In a two-stage belt drive for a robot's tool, this shaft links a large pulley above to a small one below. Heights start at the upper face of the lower bearing. Two 6000 bearings (10 mm bore, 8 mm wide) lie from -8 to 0 and from 11 to 19 mm; they go on from opposite ends and must be kept apart. The small pulley's hub spans -37.3 to -11.2 mm and the large one's 24.2 to 43.2 mm. Both have 10 mm bores and two M4 set screws at right angles, at -33.6 and 27.9 mm. The small pulley's belt pulls 350 N at -20.5 mm, the large one's 68 N at 38 mm. Torque peaks at 3.3 N m, reversing constantly, at up to 1,200 rpm. Pulleys must come off for service. 1,000 shafts a year.

Bending is worst at the lower bearing: 350 N at 16.5 mm is 5.8 N m, which gives 59 MPa in a 10 mm shaft. The torque adds 17 MPa of shear. C45 carries that for constant reversal, so the bearings' bore can set the diameter.

A 13 mm collar, 11 mm long, stands between the bearings and touches only their inner rings. The two journals are ground to 10.01 mm for a press fit. The rest is 9.99 mm, so bearings and pulleys slide over it freely.

Both set screws of each pulley land on flats 0.5 mm deep, two at each end of the shaft and a quarter turn apart. The flats cover -37 to -28 mm and 23 to 44 mm, and all run out at the shaft's ends, so a burr from a screw does not jam the pulley. With only one flat at each end, the other screw would bear on the round, where its burr can jam a bore with only about 0.01 mm of play, and the pulleys might not come off for service. Turned from bar, the shaft is 81 mm long. It ends just inside the small pulley's hub and stands 0.8 mm out of the large one.

The part in CadQuery (millimetres):

```python
"""Countershaft, upright along z. The upper face of the lower bearing, the brief's zero, is at z = 44 here."""

import cadquery as cq

LEAD_IN = 0.5
FLAT = 0.5
COUNTER_D, COUNTER_Z, COUNTER_FLAT_L = 10, (7, 88), (9, 21)
COUNTER_BEARING_W = 8
COUNTER_BEARINGS_Z = (36, 55)
COUNTER_JOURNAL_D, COUNTER_END_D = COUNTER_D + 0.01, COUNTER_D - 0.01  # m5 under the bearings, g6 under the pulleys


def cylinder(d, start, end):
    return cq.Workplane("XY", origin=(0, 0, start)).circle(d / 2).extrude(end - start)


def shaft_flat(d, start, length, turn=0):
    """The cutter for one flat."""
    return (
        cq.Workplane("XY")
        .box(2 * FLAT, d, length, centered=(True, True, False))
        .translate((d / 2, 0, start))
        .rotate((0, 0, 0), (0, 0, 1), turn)
    )


COUNTER_COLLAR_Z = (COUNTER_BEARINGS_Z[0] + COUNTER_BEARING_W, COUNTER_BEARINGS_Z[1])
COUNTER_FLATS = [(COUNTER_Z[0], COUNTER_FLAT_L[0]), (COUNTER_Z[1] - COUNTER_FLAT_L[1], COUNTER_FLAT_L[1])]

collar = cylinder(13, *COUNTER_COLLAR_Z).edges("%CIRCLE").chamfer(0.3)
shaft = cylinder(COUNTER_END_D, *COUNTER_Z).edges("%CIRCLE").chamfer(LEAD_IN).union(collar)
for z in COUNTER_BEARINGS_Z:
    shaft = shaft.union(cylinder(COUNTER_JOURNAL_D, z, z + COUNTER_BEARING_W))
for start, length in COUNTER_FLATS:
    for turn in (0, 90):  # one flat for each set screw
        shaft = shaft.cut(shaft_flat(COUNTER_D, start, length, turn))

result = shaft
```
